This part holds one upright capacitor, 64.3 mm across and about 100 mm high, on a flat earthed chassis. Take the can's axis and the chassis face as datum. Two M4 chassis screws, driven from above before the can goes in, sit at radius 40 mm, opposite each other on a line 25° anticlockwise from the row direction. Identical cans in identical holders stand 80 mm away along the row and 70 mm away across it. The can drops in from above and is then gripped with a driver held horizontally, square to the row, through the gap between cans. It must resist 55 N in any direction without damage to its plastic sleeve, and release again for service. The air is dry, up to 60 °C; 18,000 are needed a year.

A split band grips the sleeve without piercing it, and one pressed piece can include the feet. I use 1 mm DC01, blanked and bent in a progressive die, rolled, then zinc-plated.

The band is 20 mm high. Its ears stand 4 mm apart when tight, so the M4 screw pulls on the band and not on closed ears. Friction lowers the pull on its way round from the ears, so at 70 N and a friction of 0.3 the grip is 2 x 70 x (1 - e^(-0.3π)) = 85 N, above the 55 N needed. Slackened, the ears open 4 mm more and the bore grows 1.3 mm, enough for the can to slide.

The ears point along the row and reach 45.4 mm, 1.45 mm short of the next band at 46.85 mm. Both have a 5.4 mm hole, so either takes the clinch nut. The hole's centre is 6.9 mm from the ear's end, as an M4 clinch nut asks. Ears that reach only 44.5 mm would leave it 6 mm, and the edge would bulge and the nut hold less. Two legs turn out as feet with 4.5 x 7 mm slots. Two turn in as lips, reaching 6 mm under the can to carry it.

The part in build123d (millimetres):

```python
"""Ring clamp."""

from build123d import *

CAN_D = 64.3
M4_HOLE = 4.5
CLAMP_T, CLAMP_BEND_R, CORNER_R = 1, 1, 1
BORE_R = CAN_D / 2
BAND_R = BORE_R + CLAMP_T
BAND_LOW, BAND_TOP = 14, 34
EAR_GAP, EAR_REACH, EAR_HOLE_R = 4, 45.4, 38.5  # 6.9 from the hole's centre to the ear's end, as the clinch nut asks
EAR_FACE, EAR_HOLE_Z = EAR_GAP / 2 + CLAMP_T, (BAND_LOW + BAND_TOP) / 2
EAR_HOLE = 5.4  # either ear takes the M4 clinch nut
HEEL = CLAMP_BEND_R + CLAMP_T
LEG_LOW, LIP_ROUND, FOOT_ROUND = 2.5, 4, 5.5  # heights: the legs are flat up to the first, and round from the others
FOOT_ANGLE, FOOT_W, FOOT_REACH = 25, 12, 47
SLOT_R, SLOT_L = 40, 7  # for M4 chassis screws 80 apart
LIP_ANGLE, LIP_W = FOOT_ANGLE + 90, 14
LIP_L, LIP_HEEL_W = 7, 7  # the can sits on two lips
UP = (Align.CENTER, Align.CENTER, Align.MIN)
OUTWARD = (Align.MIN, Align.CENTER)


def leg_section(width):
    with BuildSketch() as leg:
        Circle(BAND_R)
        Circle(BORE_R, mode=Mode.SUBTRACT)
        Rectangle(FOOT_REACH, width, rotation=180, align=OUTWARD, mode=Mode.INTERSECT)
    return leg.sketch


with BuildPart() as clamp:
    # Band and ears
    with BuildSketch(Plane.XY.offset(BAND_LOW)) as band:
        Circle(BAND_R)
        Rectangle(EAR_REACH, 2 * EAR_FACE, align=OUTWARD)
        Circle(BORE_R, mode=Mode.SUBTRACT)
        Rectangle(EAR_REACH, EAR_GAP, align=OUTWARD, mode=Mode.SUBTRACT)
        inside, outside = band.vertices().group_by(Axis.X)[-3:-1]
        fillet(outside, CLAMP_BEND_R)
        fillet([band.vertices().sort_by_distance(corner)[0] for corner in inside], HEEL)
    extrude(amount=BAND_TOP - BAND_LOW)
    fillet(clamp.edges().filter_by(Axis.Y).group_by(Axis.X)[-1], CORNER_R)
    with Locations(Plane((EAR_HOLE_R, 0, EAR_HOLE_Z), z_dir=(0, 1, 0))):
        Hole(EAR_HOLE / 2)

    # Four legs, round at the band and flat at the heel: two turn out as feet, two turn in as lips
    for first, width, heel_w, low, back, tip in (
            (FOOT_ANGLE, FOOT_W, FOOT_W, FOOT_ROUND, BORE_R, FOOT_REACH - FOOT_W / 2),
            (LIP_ANGLE, LIP_W, LIP_HEEL_W, LIP_ROUND, BAND_R, BAND_R - LIP_L)):
        front = BORE_R + BAND_R - back
        for angle in (first, first + 180):
            floor = Plane.XY.rotated((0, 0, angle))
            extrude(floor.offset(low) * leg_section(width), amount=BAND_LOW - low)
            with BuildSketch(floor.offset(low)):
                add(leg_section(heel_w))
            with BuildSketch(floor.offset(LEG_LOW)), Locations((-BAND_R, 0)):
                Rectangle(CLAMP_T, heel_w, align=OUTWARD)
            loft(ruled=True)
            with BuildSketch(Plane.XZ.rotated((0, 0, angle + 180))):
                with BuildLine():
                    FilletPolyline((back, LEG_LOW), (back, 0), (tip, 0), radius=HEEL)
                    FilletPolyline((front, LEG_LOW), (front, CLAMP_T), (tip, CLAMP_T), radius=CLAMP_BEND_R)
                    Line((back, LEG_LOW), (front, LEG_LOW))
                    Line((tip, 0), (tip, CLAMP_T))
                make_face()
            extrude(amount=heel_w / 2, both=True)
    fillet(clamp.edges().filter_by(Axis.Z).sort_by_distance((0, 0, 0))[:4], CORNER_R)

    # Round toes and slots
    with PolarLocations(FOOT_REACH - FOOT_W / 2, 2, FOOT_ANGLE):
        Cylinder(FOOT_W / 2, CLAMP_T, align=UP)
    with BuildSketch():
        with PolarLocations(SLOT_R, 2, FOOT_ANGLE):
            SlotOverall(SLOT_L, M4_HOLE)
    extrude(amount=CLAMP_T, mode=Mode.SUBTRACT)

result = clamp.part
```
